Four of these carry the motor plate of a spin coater above its floor, at the corners of an 84 mm square, so 800 are needed a year. Each stands upright between the floor's top face and the plate's underside, 114 mm higher, and meets an M5 × 16 screw at either end, one through the 6 mm floor and one through the 8 mm plate; a power supply's case comes within 11.5 mm of the axis of the nearest one. The spindle runs at up to 8,000 rpm with a sideways pull of 2.8 N from an off-centre wafer 170 mm above the floor, a hand pushes down on it with 30 N, and the stand should yield as little as possible in dry room air.

Strength is no concern here: even the full 30 N on one post is under 0.2 MPa at its tapped ends. What counts is how little the stand sways under a pull that turns with the spindle.

Bending stiffness grows with the fourth power of the diameter, so I use 16 mm bar; at 10 mm a post would be 6.6 times softer. It still stays 3.5 mm clear of the power supply. Held square at both ends, one post resists sway with 12 × 69,000 × 3,217 / 114³ = 1,800 N/mm.

The material is bright 6061 bar, used at its drawn diameter. Only the ends are worked: faced to 114 mm, so that all four carry the plate level, and chamfered by 0.5 mm.

Each end has an M5 thread 13 mm deep. The screws reach 10 mm into the lower end and 8 mm into the upper, so neither bottoms, and a post can be fitted either way up.

CAD program (OpenSCAD, mm):

```openscad
// Post.

$fn = 96;

eps = 0.01;
M5 = 5;
PITCH = 0.8;  // M5
TAP_DRILL = 4.2;  // M5
DRILL_POINT = 118;
BREAK = 0.5;  // chamfer on machined edges
POST_D = 16;
POST_L = 114;
POST_THREAD = 13;

// What a drill takes away, down from z = 0, with its point.
module drilled(d, depth) {
    point = d / 2 / tan(DRILL_POINT / 2);
    rotate_extrude()
        polygon([
            [0, -depth - point],
            [d / 2, -depth],
            [d / 2, eps],
            [0, eps]
        ]);
}

// A blind M5 tapped hole, down from z = 0, drilled three pitches deeper than its thread.
module tapped(depth) {
    translate([0, 0, -depth])
        cylinder(d = M5, h = depth + eps);
    drilled(TAP_DRILL, depth + 3 * PITCH);
}

module post() {
    difference() {
        rotate_extrude()
            polygon([
                [0, 0],
                [POST_D / 2 - BREAK, 0],
                [POST_D / 2, BREAK],
                [POST_D / 2, POST_L - BREAK],
                [POST_D / 2 - BREAK, POST_L],
                [0, POST_L]
            ]);
        translate([0, 0, POST_L])
            tapped(POST_THREAD);
        rotate([180, 0, 0])
            tapped(POST_THREAD);
    }
}

post();
```
